Each wing of an underwater glider is a flat plate that has to come off for transport. This part joins the starboard wing to the round hull. Measure x aft from the middle of the joint, y outward from the hull's axis and z up.

- Hull: 220 mm diameter, with four M4 threads at x ±72.5, z ±7.6, running along y and 9.5 mm deep.
- Wing: 5 mm thick at z 0, its root edge at y 112.2 from x −87.5 to 94.5. It has three 3.2 mm holes at y 117.5, at x −40, 0 and 55.
- The wing must come off while this part stays on the hull, and fit one way only.
- Load: 30 N up or down at the wing tip, y 600.
- It should add little drag: no more than 20 mm proud of the hull.
- Seawater for 60 days at a time.
- 40 a year.

The tip load makes a moment of about 15 N m at the hull, so the wing needs a deep grip. I mill a 5.1 mm slot, 11 mm deep and 200 long, into a bar 280 long and 24 high. The slot's floor at y 112 leaves 0.2 mm behind the wing. The back is hollowed to the hull's 110 mm radius, and the strip stands 13 mm proud.

Four M4 cap screws hold it. Their seats are notches 8 mm wide that run out through the upper and lower edges, so the heads sit beside the wing and not under it. This leaves only about 1 mm of wall between notch and slot, which I accept because the slot's long lips carry the wing between the notches.

Three M3 countersunk screws come up from below, through the wing and into blind threads above it. Their uneven spacing keeps the wing from going in the wrong way round. 6061, milled and anodised, suits seawater and this volume.

CAD program (FreeCAD, mm):

```python
"""Root strip."""

import FreeCAD as App
import Part
from FreeCAD import Vector
from math import radians, tan


def corners(u, v):
    return [(u, v), (-u, v), (-u, -v), (u, -v)]


HULL_R = 110
RIB_AT = 72.5
WING_T = 5
STRIP_L, STRIP_H, STRIP_Y, STRIP_SEAT_Y, STRIP_SLOT_L = 280, 24, 123, 114, 200
STRIP_SCREWS, STRIP_SEAT_D, STRIP_SLOT_Y = corners(RIB_AT, 7.6), 8, 112
WING_SCREWS = [(x, 117.5) for x in (-40, 0, 55)]  # driven from below; uneven, so that a wing fits one way only
PITCHES = {2: 0.4, 3: 0.5, 4: 0.7, 5: 0.8, 6: 1, 8: 1.25, 10: 1.5, 12: 1.75, 16: 2}
CLEAR = {2: 2.4, 3: 3.4, 4: 4.5, 5: 5.5, 6: 6.6, 8: 8.5}
AFT = Vector(1, 0, 0)
STARBOARD = Vector(0, 1, 0)
DOWN = Vector(0, 0, -1)
PX = AFT
PY = STARBOARD
NZ = DOWN


def on(z, spots):
    return [Vector(u, v, z) for u, v in spots]


def slot(a, b, d, depth):
    """A round-ended slot between the centres a and b, sunk along -y."""
    along = (b - a).normalize() * (d / 2)
    across = along.cross(PY)
    outline = Part.Wire([
        Part.Arc(a + across, a - along, a - across).toShape(),
        Part.LineSegment(a - across, b - across).toShape(),
        Part.Arc(b - across, b + along, b + across).toShape(),
        Part.LineSegment(b + across, a + across).toShape(),
    ])
    return Part.Face(outline).extrude(PY * -depth)


def bore(body, spots, out, d, depth, lead=0):
    """Flat-bottomed or through holes in a face that looks along out."""
    for spot in spots:
        body = body.cut(Part.makeCylinder(d / 2, depth, spot, out * -1))
        if lead:
            body = body.cut(Part.makeCone(d / 2 + lead, d / 2, lead, spot, out * -1))
    return body


def drill(body, spots, out, d, depth):
    body = bore(body, spots, out, d, depth)
    for spot in spots:
        body = body.cut(Part.makeCone(d / 2, 0, d / 2 / tan(radians(59)), spot - out * depth, out * -1))
    return body


def tap(body, spots, out, d, depth):
    """Blind threads, drilled three pitches deeper."""
    body = drill(body, spots, out, d - PITCHES[d], depth + 3 * PITCHES[d])
    return bore(body, spots, out, d, depth)


def countersink(body, spots, out, d, depth):
    """Seats for ISO 10642 heads."""
    return bore(body, spots, out, CLEAR[d], depth, lead=1.12 * d - CLEAR[d] / 2)


side = 1

screws = [(side * x, y) for x, y in WING_SCREWS]
strip = Part.makeBox(STRIP_L, STRIP_Y - HULL_R + 2, STRIP_H, Vector(-STRIP_L / 2, HULL_R - 2, -STRIP_H / 2))
strip = strip.cut(Part.makeCylinder(HULL_R, STRIP_L + 2, Vector(-STRIP_L / 2 - 1, 0, 0), PX))

slot_d = WING_T + 0.1
slot_end = (STRIP_SLOT_L - slot_d) / 2
strip = strip.cut(slot(Vector(-slot_end, STRIP_Y, 0), Vector(slot_end, STRIP_Y, 0), slot_d, STRIP_Y - STRIP_SLOT_Y))
for x, z in STRIP_SCREWS:
    strip = strip.cut(slot(Vector(x, STRIP_Y, z), Vector(x, STRIP_Y, 3 * z), STRIP_SEAT_D, STRIP_Y - STRIP_SEAT_Y))
strip = bore(strip, [Vector(x, STRIP_SEAT_Y, z) for x, z in STRIP_SCREWS], PY, CLEAR[4], 6)
strip = tap(strip, on(0, screws), NZ, 3, 8.8)
strip = countersink(strip, on(-STRIP_H / 2, screws), NZ, 3, STRIP_H / 2)

result = strip
Part.show(result)
```
